- Carries a belt-drive motor on the flat rear face of a robot's forearm, and sets the belt's tension. Distances are from the driven shaft's axis.
- Motor axis: 112.5 mm away in service. It must move 4 mm inward to hook the belt on, and 2 mm outward to tension it.
- Motor: 72 mm square, 60 mm spigot, four M5 screws on a 75 mm circle at 45 degrees. Its face stands 12 mm off the forearm.
- The forearm's face is 88 mm wide and ends 156 mm out. An opening in it, 62 mm wide and reaching 145 mm out, must be covered.
- A neighbouring block, fitted later, reaches 44 mm out. A foam strip on its side, 3 mm thick, seals against the plate.
- Belt pull: 147 N at peak. Tension is set with the motor in place.
- Splashes; 300 a year.

Sliding the whole motor tensions the belt without an extra roller. The plate has two slots, 5.5 mm wide and 25.5 mm long, 37.5 mm to each side of its middle line, where the forearm has metal beside the opening. Each takes two M5 screws 14 mm apart, which leaves the 6 mm of travel. Four screws at about 6 kN hold 3.6 kN by friction, far above the belt's 147 N. Each needs a 10 mm washer, which presses about 230 MPa on the slot's edges; a bare head would press over 400 MPa and sink in.

The slots end 2.7 mm short of the motor's side, so the screws can be reached with the motor on.

The plate is 12 mm thick, as the motor's position asks. The motor's M5 threads go right through it, and thread lock on the motor's screws seals them. Blind threads, 10 mm deep, would need holes 11.6 mm down, which leave only 0.4 mm, and the drill's point, 1.3 mm long, would break through that. The plate spans from 46 to 152 mm out and is 88 mm wide: 2 mm clear of the block, and over the opening's end. The block's foam strip closes the 2 mm. It must stay squeezed to keep splashes out, and with the plate 1 mm outward it would only touch, so a plate set over 0.5 mm outward needs a strip 5 mm thick.

It is milled from 6061 plate on both sides, tumbled and painted.

The part in CadQuery (millimetres):

```python
"""A4 motor plate."""

import math
import cadquery as cq

CLEARANCE = {3: 3.4, 4: 4.5, 5: 5.5, 6: 6.6, 8: 9, 10: 11, 12: 13.5, 20: 22}  # ISO 273


def polar(radius, angle):
    return radius * math.cos(math.radians(angle)), radius * math.sin(math.radians(angle))


def circle_of(count, diameter, start=0):
    return [polar(diameter / 2, start + 360 * k / count) for k in range(count)]


WRIST_MOTOR_SPIGOT = 60
WRIST_MOTOR_BOLTS, WRIST_MOTOR_BOLT_M = circle_of(4, 75, 45), 5
BLOCK_CORNER = 4
ARM_REAR = -110
BELT_PITCH = 5


def pitch_radius(teeth):
    return teeth * BELT_PITCH / (2 * math.pi)


def belt_centres(first, second, teeth):
    straight = (teeth - (first + second) / 2) * BELT_PITCH
    return (straight + math.sqrt(straight ** 2 - 8 * (pitch_radius(second) - pitch_radius(first)) ** 2)) / 4


REAR_BELT = (30, 30, 75)
MOTOR_SPACING = belt_centres(*REAR_BELT)
A4_MOTOR_X = -122
CARRIER_SIDE = 88
CARRIER_BOLT_M = 5
CARRIER_PINS = [(0, -37.5), (0, 37.5)]
PLATE_GAP, PLATE_END, PLATE_END_CORNER, PLATE_TRAVEL = 2, 152, 20, (4, 2)  # travel: inward to hook the belt on, outward to tension it
PLATE_START = CARRIER_SIDE / 2 + PLATE_GAP
PLATE_SCREWS_AT = (53, 67)
PLATE_T = ARM_REAR - A4_MOTOR_X


def plate_slots():
    """Middles, length and width."""
    first, last, width = PLATE_SCREWS_AT[0] - PLATE_TRAVEL[1], PLATE_SCREWS_AT[1] + PLATE_TRAVEL[0], CLEARANCE[CARRIER_BOLT_M]
    return [((first + last) / 2, y) for _, y in CARRIER_PINS], last - first + width, width


thickness, (middles, length, width) = PLATE_T, plate_slots()

plate = (
    cq.Workplane("XY")
    .moveTo((PLATE_START + PLATE_END) / 2, 0)
    .rect(PLATE_END - PLATE_START, CARRIER_SIDE)
    .extrude(thickness)
    .edges("|Z and <X").fillet(BLOCK_CORNER)
    .edges("|Z and >X").fillet(PLATE_END_CORNER)
)
seat = cq.Workplane("XY", origin=(MOTOR_SPACING, 0, 0))
spigot = seat.circle(WRIST_MOTOR_SPIGOT / 2).extrude(thickness)
# threads right through: a blind hole's drill point would break out
threads = seat.pushPoints(WRIST_MOTOR_BOLTS).circle(WRIST_MOTOR_BOLT_M / 2).extrude(thickness)
slots = cq.Workplane("XY").pushPoints(middles).slot2D(length, width).extrude(thickness)

result = plate.cut(spigot).cut(threads).cut(slots)
```
